We need a link between a top bar and the block that supports its rear end. The bar is a 19 mm square tube that runs fore and aft at the rover's nose, with a camera or aerial on it. The block sits directly under its tail, and the inner faces of bar and block are flush.

Measure from the bar's front bolt. That is an M5 through the middle of the bar's height, and it also goes through a post on the far side. The bar's second M5 bolt is 195.5 mm behind it at the same height. The block has two M5 threads, 158.5 and 188.5 mm behind the front bolt and 23.5 mm below it. The bar ends 215.5 mm behind the front bolt.

Assume that the post gives no support, so that 30 N acts down at the front bolt. People reach past this part, so no sharp edges. Yearly need: 2.

Flush faces mean that a flat plate can join all four bolts, with no bend or spacer. It is laser-cut from 3.04 mm 5052-H32 and tumbled, which takes the sharp edges off; the corners have a 2 mm radius.

With 30 N at the front bolt, the block's screws, 30 mm apart and on average 173.5 mm behind, see 30 × 173.5 / 30 + 15 = 189 N at most. On 5 x 3.04 mm of plate that is 12 MPa.

The outline follows this bending. At its front end the plate is as deep as the bar, 19 mm. It deepens to 43 mm by 120 mm behind the front bolt, ahead of the block's screws, and keeps 10 mm of metal below their centres. Its top edge and rear end are level with the bar's. All four holes are 5.5 mm, which leaves some play to line up bar and block.

The model, in build123d:

```python
"""Bar web. Drawn from the rover's origin, with x toward the rear and y up; the bar's front bolt is at (-520.5, 421.475)."""

from build123d import *

WHEELBASE = 780
AXLE_Y = WHEELBASE / 2
PLATE_T = 3.04
CLEAR = {3: 3.4, 4: 4.5, 5: 5.5, 6: 6.6, 8: 8.4}
BEAM_Y = -552
BEAM_Z = 223
CLEAT_BACK = 31.5
STUB_L = 126
STUB_Z = BEAM_Z - STUB_L / 2
POST_W, POST_L = 19.05, 271
POST_Y = BEAM_Y + CLEAT_BACK
POST_TOP = STUB_Z + POST_L
BAR_Z = POST_TOP - POST_W / 2
BAR_FRONT = -602
BAR_L = 297
BAR_BOLT_Y = -325
WEB_FRONT, WEB_KNEE, WEB_DROP = -540, -400, 43
BLOCK_SCREW_Z = 398
BLOCK_SCREW_PITCH = 30
LEG_D = 55
TOWER_GAP, TOWER_AHEAD = 60, 42  # the block's length, and how far its front end lies ahead of the shock absorber beside it
TOWER_FACES = [(shock - TOWER_AHEAD, shock - TOWER_AHEAD + TOWER_GAP) for shock in (LEG_D - AXLE_Y, AXLE_Y - LEG_D)]
SIDES = (1, -1)


def rounded(points, radius=0.0):
    with BuildSketch(mode=Mode.PRIVATE) as outline:
        with BuildLine():
            Polyline(*points, close=True)
        make_face()
        if radius:
            fillet(outline.vertices(), radius)
    return outline.sketch


def flat(outline, thickness, holes=()):
    """A cut sheet that lies about z = 0; holes are (x, y, diameter)."""
    with BuildPart(mode=Mode.PRIVATE) as sheet:
        with BuildSketch():
            add(outline)
            for x, y, d in holes:
                with Locations((x, y)):
                    Circle(d / 2, mode=Mode.SUBTRACT)
        extrude(amount=thickness / 2, both=True)
    return sheet.part


BLOCK_Y = sum(TOWER_FACES[0]) / 2

rear, low = BAR_FRONT + BAR_L, POST_TOP - WEB_DROP
outline = rounded([(WEB_FRONT, POST_TOP), (WEB_FRONT, POST_TOP - POST_W), (WEB_KNEE, low), (rear, low), (rear, POST_TOP)], 2)
holes = [(POST_Y, BAR_Z), (BAR_BOLT_Y, BAR_Z)] + [(BLOCK_Y + way * BLOCK_SCREW_PITCH / 2, BLOCK_SCREW_Z) for way in SIDES]

result = flat(outline, PLATE_T, [(*at, CLEAR[5]) for at in holes])
```
